- This inner tube keeps a pH probe's buffer gel apart from the reference liquid outside it, both physically and electrically.
- Datum: the probe's tip. The lower end is at 11.5 mm, the upper end at 135 mm, level with the outer tube.
- Lower end: fused into the outer tube's neck, a cone of 6.4 mm at 11.5 mm and 5.6 mm at 13.9 mm. It enters from below. A glass bulb with a 5.2 mm bore is fused on under it.
- Inside: a wire coil, 3.9 mm over the wire, is lowered from the top.
- Outside: a 1.8 mm capillary hangs with its centre 3.85 mm from the axis.
- Conditions: salt solution and gel, -10 to 100 °C.
- Quantity: 6,000 a year.

The coil needs more than 3.9 mm inside, and the capillary leaves 5.9 mm outside. A tube of 5.4 mm with a 4.2 mm bore fits between them. It gives the coil 0.15 mm and the capillary 0.25 mm of room, and keeps a 0.6 mm wall that can be worked in a flame.

The lowest 3 mm is flared on the glass lathe to 6.4 mm outside and 5.2 mm inside. Its cone lies against the neck for 2.4 mm of height, so the fused ring closes the outer chamber, and its bore runs on into the bulb's without a step. The straight part passes the 5.6 mm throat from below.

The material is soda-lime glass, annealed after flaring. It insulates well when cold but less well at 100 °C, so leakage through the wall should be measured hot.

The model, in OpenSCAD:

```openscad
// Stem. Inner tube. Its flare is fused into the neck and shuts the reference chamber.

$fn = 96;

TUBE_TOP = 135;
BULB_L = 11.5;
STEM_D = 5.4;
STEM_BORE = 4.2;
FLARE_D = 6.4;
FLARE_L = 3;
FLARE_Z = BULB_L + FLARE_L;
FLARE_BORE = FLARE_D - STEM_D + STEM_BORE;

module stem() {
    rotate_extrude()
        polygon([
            [FLARE_D / 2, BULB_L],
            [STEM_D / 2, FLARE_Z],
            [STEM_D / 2, TUBE_TOP],
            [STEM_BORE / 2, TUBE_TOP],
            [STEM_BORE / 2, FLARE_Z],
            [FLARE_BORE / 2, BULB_L]
        ]);
}

stem();
```
